In each pole of our air circuit breaker an insulating link, 8 mm thick, passes from the earthed mechanism into the arc chamber through an upright slit, 9.5 wide and 38 high. We need a piece that rides on the link and keeps the rest of the slit covered throughout the stroke.

Heights from the slit's lower end: at the chamber's face of the wall the link fills 3 to 21.6 with the breaker open, and 18 to 36.5 closed. It tilts from 9° upward to 9° downward, toward the chamber. A guide on that face leaves a channel 19 wide and 1.8 deep, open at both ends.

At assembly the wall, with this piece in place, is threaded along the open link and then pushed the last 11 mm straight back. Arc gas presses from the chamber side. It must last 10,000 operations, with opening in about 30 ms. Make 12,000 a year.

A flat plate inside the chamber is enough, because the arc's pressure then seats it on the slit's rim. BMC withstands the arc, and the plate is injection moulded, with 1° of draft on its edges.

The link lifts it by 36.5 − 21.6 = 15 mm. To cover a slit of 38 at both ends of that travel it needs 53 mm; it is 57 high, which leaves about 2 mm of overlap at each end. Its width of 18 overlaps the slit by 4.25 mm on each side and runs in the 19 mm channel with 0.5 to spare on each side. At 1.5 thick it has 0.3 mm of play in the guide.

The window is 8.3 wide, close round the link, so that little gas passes. It is 20.5 high, about 2 mm more than the tilted link: during the last 11 mm of assembly the sloping link shifts by 11 x tan 9° = 1.7 mm in it.

CAD program (OpenSCAD, mm):

```openscad
// Link shutter. Hangs on the drive link inside the chamber, where the arc's pressure seats it on the slit's rim.
// Drawn with the breaker open: y is the height, with the slit's lower end at 125.5; z = 0 is the chamber's side, and z points to the wall.

$fn = 96;
eps = 0.01;

function polar(radius, angle, centre = [0, 0]) = centre + radius * [cos(angle), sin(angle)];

function heading(a, b) = atan2(b[1] - a[1], b[0] - a[0]);

function turned(point, angle, centre = [0, 0]) =
    polar(norm(point - centre), heading(centre, point) + angle, centre);

// Where two links from a and b meet: left (1) or right (-1) of the line from a to b.
function meet(a, reach_a, b, reach_b, side) =
    let (
        span = norm(b - a),
        spread = acos((pow(reach_a, 2) + pow(span, 2) - pow(reach_b, 2)) / (2 * reach_a * span))
    )
    polar(reach_a, heading(a, b) + side * spread, a);

DEEP_DRAFT = 1;
PLAY = 0.2;  // under the link, where the last straight push of assembly begins
ARM_POCKET_Y = 100.5;
ARM_POCKET_WALL = 4;

// rides on the drive link and covers the slit
SHUTTER_Y = ARM_POCKET_Y + ARM_POCKET_WALL;
SHUTTER_T = 1.5;
SHUTTER_W = 18;
SHUTTER_Z = [108.5, 165.5];
SHUTTER_R = 2;

LIP_L = 10;
CARRIER_AXIS = [155, 72];
CARRIER_SWING = 16;
LINK_PIN = [142, 147];
POLE_AXIS = [55, 165];
ARM_R = 36;
DRIVE_LINK_L = 53;
CORE_T = 8;
EYE_R = 9;
LINK_PIN_OPEN = turned(LINK_PIN, CARRIER_SWING, CARRIER_AXIS);
ARM_PIN = meet(POLE_AXIS, ARM_R, LINK_PIN_OPEN, DRIVE_LINK_L, -1);

// The height of the open drive link's upper (1) or lower (-1) edge.
function link_edge(y, side) =
    let (slope = heading(ARM_PIN, LINK_PIN_OPEN))
    ARM_PIN[1] + (y - ARM_PIN[0]) * tan(slope) + side * EYE_R / cos(slope);

window = [link_edge(SHUTTER_Y - LIP_L - 1, -1) - PLAY, link_edge(SHUTTER_Y + SHUTTER_T, 1)];

// A plate with rounded corners that narrows upwards by the draft.
module pad(width, span, height, radius, draft) {
    hull()
        for (x = [-width / 2 + radius, width / 2 - radius], y = [span[0] + radius, span[1] - radius])
            translate([x, y, 0])
                cylinder(h = height, r1 = radius, r2 = radius - height * tan(draft));
}

// A cutter for a rectangular opening that widens upwards by the draft.
module pocket(width, span, height, draft) {
    size = [width, span[1] - span[0]];
    low = size - 2 * eps * tan(draft) * [1, 1];
    high = size + 2 * (height + eps) * tan(draft) * [1, 1];
    translate([0, (span[0] + span[1]) / 2, -eps])
        linear_extrude(height = height + 2 * eps, scale = [high[0] / low[0], high[1] / low[1]])
            square(low, center = true);
}

module shutter() {
    difference() {
        pad(SHUTTER_W, SHUTTER_Z, SHUTTER_T, SHUTTER_R, DEEP_DRAFT);
        pocket(CORE_T + 0.3, window, SHUTTER_T, DEEP_DRAFT);
    }
}

shutter();
```
